The encoder cable of a servo motor plugs in on top of the rear cover. Design the socket body. Datum: the centre of its flat seat; (right, rearward), heights upward, millimetres.

- Cover: seat 12.8 deep from front to rear. M2 threads at (−9.2, 2.6) and (9.2, −2.6). Wire window 6.8 × 5 in the middle.
- Gasket: 12.7 × 10.3 outside, 1.5 thick, to be squeezed to 1.15.
- Five contacts at (−2, 1.1), (−1, −1.1), (0, 1.1), (1, −1.1) and (2, 1.1). Each has a pin 0.8 wide up to 7.15, a collar 1.3 wide from 1.85 to 2.35, and a solder cup below.
- Plug: M2 screws at (−8, −2.2) and (8, 2.2). It seals on the socket's rim and must fit one way only. Two spare positions at (±3, −1.1) stay closed.
- At most 12 high. IP67, 5 V, 95 °C.
- 50,000 a year.

Five thin pins close together are hard to press in and seal, so the body is moulded round them in PBT-GF30 V0. The floor runs from 1.15 to 3 and encloses each collar, which stops the pin from being pushed or pulled out.

Four screws must fit on a small seat. The two that hold the socket stand on one diagonal, and two threaded inserts for the plug on the other. The block is 23 × 9.6 and 8.6 high, with two corners left out so that the holding screws sit low on the 2.1 mm base.

The contacts stand in a cell of 9.4 × 7.2, and the rim round it gives the plug's seal a flat face. A rib on one side of the cell keys the plug. The insert holes end at the top of the base, so they open no path to the cover. Underneath, a recess 1.15 deep sets the gasket's squeeze at 23%.

CAD program (CadQuery, mm):

```python
"""Signal socket."""

import math
import cadquery as cq

GASKET_GAP = 1.15
RECESS_CORNER = 3
SIGNAL_BASE, SIGNAL_BASE_T, SIGNAL_SHROUD, SIGNAL_SHROUD_H = (23.6, 12), 2.1, (23, 9.6), 8.6
SIGNAL_RECESS = (12.8, 10.4)
SIGNAL_CELL = (9.4, 7.2)
SIGNAL_FLOOR = 3
SIGNAL_SCREWS = [(-9.2, 2.6), (9.2, -2.6)]
SIGNAL_INSERTS = [(-8, -2.2), (8, 2.2)]
SIGNAL_PINS = [(-2, 1.1), (-1, -1.1), (0, 1.1), (1, -1.1), (2, 1.1)]  # 5 V, ground, data +, data -, screen
SIGNAL_CONTACT = (0.8, 6, 1, 1.4)


def at(z):
    return cq.Workplane("XY", origin=(0, 0, z))


def drafted(outline, z0, z1, angle=1):
    """A prism that narrows from z0 to z1; outline(by) is its section with each side moved inward."""
    by = abs(z1 - z0) * math.tan(math.radians(angle))
    end = outline(by).moved(cq.Location((0, 0, z1 - z0)))
    return at(z0).placeSketch(outline(0), end).loft(ruled=True)


def oblong(size, r):
    return lambda by: (
        cq.Sketch().rect(size[0] - 2 * by, size[1] - 2 * by).vertices().fillet(max(r - by, 0.5)).reset()
    )


def signal_shroud(by):
    """Two corners are left out for the socket's screws."""
    (w, d), (x, y) = SIGNAL_SHROUD, SIGNAL_SCREWS[1]
    left, right, low, high = x - 2.7 - by, w / 2 - by, y + 2.2 + by, d / 2 - by
    half = [(left, -high), (left, low), (right, low), (right, high)]
    points = [*half, *[(-px, -py) for px, py in half]]
    radii = [1 - by, 1 + by, 1 - by, 1.2 - by] * 2
    outline = cq.Sketch().polygon([*points, points[0]])
    for (px, py), r in zip(points, radii):
        corner = cq.selectors.NearestToPointSelector((px, py, 0))
        outline = outline.vertices(corner).fillet(r).reset()
    return outline


def pin_tip(d, top):
    return [(d / 2, top - 0.4 * d), (d / 4, top), (0, top)]


def contact_blank(pin_d, pin_l, cup_d, cup_l):
    """The room that a contact takes in the mould."""
    # A solder cup, a collar that the socket's floor is moulded round, and a pin; the floor begins at z = 0
    collar = cup_d / 2 + 0.15
    outside = [
        (0, -cup_l),
        (cup_d / 2, -cup_l),
        (cup_d / 2, 0.7),
        (collar, 0.7),
        (collar, 1.2),
        (pin_d / 2, 1.2),
        *pin_tip(pin_d, pin_l),
    ]
    return cq.Workplane("XZ").polyline(outside).close().revolve(360, (0, 0, 0), (0, 1, 0)).val()


def placed(solid, z, points):
    """Copies of a solid at the points, at height z."""
    return at(z).pushPoints(points).eachpoint(lambda loc: solid.moved(loc), True)


socket = drafted(oblong(SIGNAL_BASE, 1.5), 0, SIGNAL_BASE_T)
socket = socket.union(drafted(signal_shroud, SIGNAL_BASE_T, SIGNAL_SHROUD_H, 0.6))

# A cell for the contacts, keyed by a rib; the plug's seal is screwed down on its rim
socket = socket.cut(drafted(oblong(SIGNAL_CELL, 0.8), SIGNAL_SHROUD_H, SIGNAL_FLOOR, 0.6))
rib = drafted(oblong((1.2, 1.6), 0.55), SIGNAL_FLOOR, SIGNAL_SHROUD_H - 0.6, 0.6)
socket = socket.union(rib.translate((3, -SIGNAL_CELL[1] / 2, 0)))

insert_cone = cq.Solid.makeCone(1.2, 1.28, SIGNAL_SHROUD_H - SIGNAL_BASE_T)
socket = (
    socket.copyWorkplane(at(SIGNAL_SHROUD_H))
    .pushPoints(SIGNAL_INSERTS)
    .hole(3, 3)
    .cut(placed(insert_cone, SIGNAL_BASE_T, SIGNAL_INSERTS))
    .copyWorkplane(at(SIGNAL_SHROUD_H))
    .pushPoints(SIGNAL_SCREWS)
    .hole(2.3)
)

socket = socket.cut(drafted(oblong(SIGNAL_RECESS, RECESS_CORNER), 0, GASKET_GAP))
socket = socket.cut(placed(contact_blank(*SIGNAL_CONTACT), GASKET_GAP, SIGNAL_PINS))
# the two unused positions
socket = socket.cut(placed(cq.Solid.makeCone(0.5, 0.53, 1), SIGNAL_FLOOR - 1, [(-3, -1.1), (3, -1.1)]))

result = socket
```
